- Gives a small toy car its grip on desks and book ramps; all four wheels use it.
- Wheel: a disc 24 mm across and 3.2 mm wide. Its rim has a groove 1.7 mm wide with a round bottom, centred on an 11.9 mm radius.
- The axle stands 15 mm above the floor.
- A beam's face lies 2.3 mm from the wheel's middle plane and must not be touched.
- Drive: up to 20 N mm on the rear axle, shared by two wheels. The tyre must not slip on the disc.
- Load: 40 N when a child leans on the car.
- Fitted and removed by hand, no glue.
- 80,000 a year.

The tyre stays on by its own stretch. A round bead, 1.7 mm thick, fills the groove, and the ring is moulded 0.3 mm under the disc's radius. That is 2.6% of steady stretch, enough to grip without glue.

To go on, the bead must pass over the rim, from a radius of 10.75 to 12 mm, or 12% for a moment. An elastomer does this easily. TPE runs in the same kind of moulding machine as hard plastics and needs no curing.

The outside is 30 mm across, for the 15 mm axle height. The section narrows from 3.2 mm at the rim to 2.2 mm at the tread, with 0.8 mm rounded edges. Its 1.6 mm half width leaves 0.7 mm to the beam.

The mould parts round the middle of tread and bead, so both halves pull straight off.

The part in CadQuery (millimetres):

```python
"""Tyre."""

import cadquery as cq

GAP = 0.1  # the straight sides of the bead's section run this far into the ring
DISC_D, DISC_W = 24.0, 3.2
GROOVE_W, GROOVE_AT = 1.7, 11.9  # the disc's groove, round-bottomed; takes the tyre's bead
TYRE_D, TREAD_W, TYRE_R = 30.0, 2.2, 0.8
TYRE_STRETCH = 0.3  # its bead is moulded this much under the groove's radius


def groove_section(outer, at=GROOVE_AT):
    return (
        cq.Workplane("XZ")
        .moveTo(at, -GROOVE_W / 2)
        .lineTo(outer, -GROOVE_W / 2)
        .lineTo(outer, GROOVE_W / 2)
        .lineTo(at, GROOVE_W / 2)
        .threePointArc((at - GROOVE_W / 2, 0), (at, -GROOVE_W / 2))
        .close()
    )


seat = DISC_D / 2 - TYRE_STRETCH
tread = (
    cq.Workplane("XZ")
    .polyline([(seat, -DISC_W / 2), (TYRE_D / 2, -TREAD_W / 2), (TYRE_D / 2, TREAD_W / 2), (seat, DISC_W / 2)])
    .close()
    .revolve(360, (0, 0, 0), (0, 1, 0))
    .edges(cq.selectors.RadiusNthSelector(-1))
    .fillet(TYRE_R)
)
bead = groove_section(seat + GAP, GROOVE_AT - TYRE_STRETCH).revolve(360, (0, 0, 0), (0, 1, 0))

result = tread.union(bead)
```
